This is the iron core of a squirrel-cage rotor for a four-pole, 50 Hz induction motor that drives a small pump at about 1,400 rpm. Measure from the shaft's axis.

- Stator: bore 54 mm, 70 mm long, 24 slots.
- Shaft seat: 16.54 mm in diameter. The joint carries up to 1.6 N m without a key.
- The cage is die-cast through the core in aluminium alloy A380. It needs at least 550 mm² of bar section in all.
- The cage's end rings cover radius 14 to 26.2 mm on both end faces. The main section of every bar must end within them.
- The motor must start from any position without sticking, and run without a strong slot hum.
- Keep magnetic leakage round the bars low.
- 20,000 needed yearly.

The core carries alternating flux, so it is a stack of 0.5 mm sheets of M400-50A, stamped and interlocked. Bore and outside are then ground. The outside is 53.4 mm, which leaves an air gap of 0.3 mm, and the length matches the stator's 70 mm.

There are 18 slots. An equal number to the stator's 24 would let all the teeth line up at standstill and lock. The slots are also skewed by 15 degrees, one stator slot pitch, which evens out the pull.

Each slot is pear-shaped and leaves a tooth of even width, 3.7 mm. Its section of about 34 mm² gives 18 × 34 = 612 mm² for the cage. It lies between radius 15.0 and 25.8 mm, under the end rings. A 1 mm mouth opens it to the air gap, so no iron bridge leaks flux past the bar.

The 16.5 mm bore is shrunk on the shaft with 0.04 mm of interference.

The part in CadQuery (millimetres):

```python
"""Rotor."""

from math import cos, radians, sin, sqrt
import cadquery as cq

STACK_L = 70
STATOR_BORE = 54
AIR_GAP = 0.3
SLOTS = 24
BARS = 18
BAR_R = 2.25
BAR_CENTRE = 23.5
BAR_FOOT = 16
SKEW = 360 / SLOTS
BAR_MOUTH = 1
ROTOR_BORE = 16.5


def pear(count, outer, inner, r, mouth, top):
    """One of count slots between teeth of even width, round about its outer and its inner centre,
    with a mouth that runs out to top."""
    a = radians(180 / count)
    nose_r = r - (outer - inner) * sin(a)
    end_x, end_y = outer - r * sin(a), r * cos(a)
    nose_x, nose_y = inner - nose_r * sin(a), nose_r * cos(a)
    mouth_x = outer + sqrt(r**2 - (mouth / 2) ** 2)
    return (
        cq.Workplane("XY", origin=(0, 0, -STACK_L / 2))
        .moveTo(top, -mouth / 2)
        .lineTo(top, mouth / 2)
        .lineTo(mouth_x, mouth / 2)
        .threePointArc((outer, r), (end_x, end_y))
        .lineTo(nose_x, nose_y)
        .threePointArc((inner - nose_r, 0), (nose_x, -nose_y))
        .lineTo(end_x, -end_y)
        .threePointArc((outer, -r), (mouth_x, -mouth / 2))
        .close()
    )


def rotor_bars(top):
    """Skewed by one stator slot; each slot has a mouth, so that no iron bridges its bar."""
    bar = pear(BARS, BAR_CENTRE, BAR_FOOT, BAR_R, BAR_MOUTH, top).twistExtrude(STACK_L, SKEW)
    bars = [
        bar.rotate((0, 0, 0), (0, 0, 1), i * 360 / BARS - SKEW / 2).val()
        for i in range(BARS)
    ]
    return cq.Workplane(obj=cq.Compound.makeCompound(bars))


stock = 0.0

rotor = (
    cq.Workplane("XY", origin=(0, 0, -STACK_L / 2))
    .circle(STATOR_BORE / 2 - AIR_GAP + stock)
    .circle(ROTOR_BORE / 2 - stock)
    .extrude(STACK_L)
    .cut(rotor_bars(STATOR_BORE / 2))
)

result = rotor
```
